A toy rover's two-part housing holds a small bracket at its nose, which carries the upright pivot of the front arms. A second one at the tail serves other models. We need 200,000 a year.

Measured from the bracket's cross axis in the housing:
- The housing offers two facing 3.0 mm holes on that axis, at least 4.3 mm deep, in bosses 8.2 mm apart. The halves close sideways over the bracket.
- It leaves through an opening 8.2 mm wide and at least 4.8 mm high. The wall's outer face is 15.5 mm away at the nose and 8 mm at the tail.
- Upright pins go in at 20 mm and, at the tail, also at 12 mm. Each has a hexagonal peg 4.5 mm long, 4.1 mm across flats and 4.56 mm over its rounded corners.
- Pulling a snapped piece off the outer pin loads it with 25 N along the pin.

The bracket has to be trapped as the housing closes, and must not bend when a child pulls at its far end. I make it a flat ABS moulding, 8 mm wide and 4.5 mm thick, so that a pin's peg is held over its full length.

Two pegs on the cross axis fill the housing's holes. They are hexagons, so only their corners crush in the 3 mm holes. The mould parts through the middle of the pegs and needs no slide.

Both pin holes are 4.5 mm and have a lead-in at the top. Behind them a recess in each face leaves a 1.6 mm web between 1.6 mm sides, which keeps the walls even.

The tail is the worse place: 25 N at 12 mm from the wall is 300 N·mm. Where the recess starts, the section modulus is about 11.5 mm³, so the stress is 26 MPa. ABS carries about 40.

The part in CadQuery (millimetres):

```python
"""Hitch. A plate with upright holes, held between the shells by two pegs.

The origin is in the middle of the outer pin hole, with Z up; the cross axis of the pegs lies at Y = 20.
"""

import math
import cadquery as cq

DRAFT = 1
FIT_DRAFT = 0.6
WALL = 1.6
HOLE = 4.5
BAR_T = 4.5
GRID = 8
SMALL_HOLE = 3
CRUSH = 0.06  # across the ribs of a push fit that a child makes and undoes
LEAD_IN = 0.4
PEG_LAND = 2.8  # the length of a peg that grips and has no draft
PEG_AF = 2.7  # of pegs in pairs: their corners bear on 0.15, so a pair goes in or out with about 40 N
HITCH_W, HITCH_L = 8, 20  # from its outer hole to its pegs


def hex_end(x0, x1):
    """A hexagon peg for a round hole: its corners are crush ribs, and its flats give them room."""
    r = (SMALL_HOLE + CRUSH) / 2
    # a land, then draft and a lead-in
    peg = (
        cq.Workplane("XY", origin=(0, HITCH_L, 0))
        .polyline([
            (x0, 0),
            (x0, r),
            (x0 + PEG_LAND, r),
            (x1 - LEAD_IN, r - CRUSH),
            (x1, r - LEAD_IN),
            (x1, 0),
        ])
        .close()
        .revolve(360, (0, 0), (1, 0))
    )
    hexagon = (
        cq.Workplane("YZ", origin=(x0, HITCH_L, 0))
        .polygon(6, 2 * PEG_AF / math.sqrt(3))
        .extrude(x1 - x0, taper=FIT_DRAFT)
    )
    return peg.intersect(hexagon)


outline = (
    cq.Sketch()
    .push([(0, (HITCH_L + 3 - 4) / 2)])
    .rect(HITCH_W, HITCH_L + 3 + 4)
    .reset()
    .vertices("<Y")
    .fillet(3.9)
)

# the upper half, with its pocket, and its mirror image
pocket_y0, pocket_y1 = GRID + 4, HITCH_L + 1.4
hitch = (
    cq.Workplane("XY")
    .placeSketch(outline)
    .extrude(BAR_T / 2, taper=DRAFT)
    .faces(">Z")
    .workplane(origin=(0, 0, 0))
    .center(0, (pocket_y0 + pocket_y1) / 2)
    .rect(2 * 2.4, pocket_y1 - pocket_y0)
    .cutBlind(-(BAR_T - WALL) / 2, taper=DRAFT)
    .mirror("XY", union=True)
)

# pin holes without draft, with a lead-in at the top
hitch = (
    hitch.faces(">Z")
    .workplane(origin=(0, 0, 0))
    .pushPoints([(0, 0), (0, GRID)])
    .cskHole(HOLE, HOLE + 2 * 0.3, 90)
)

peg = hex_end(HITCH_W / 2 - 0.1, HITCH_W / 2 + 4)
result = hitch.union(peg).union(peg.mirror("YZ"))
```
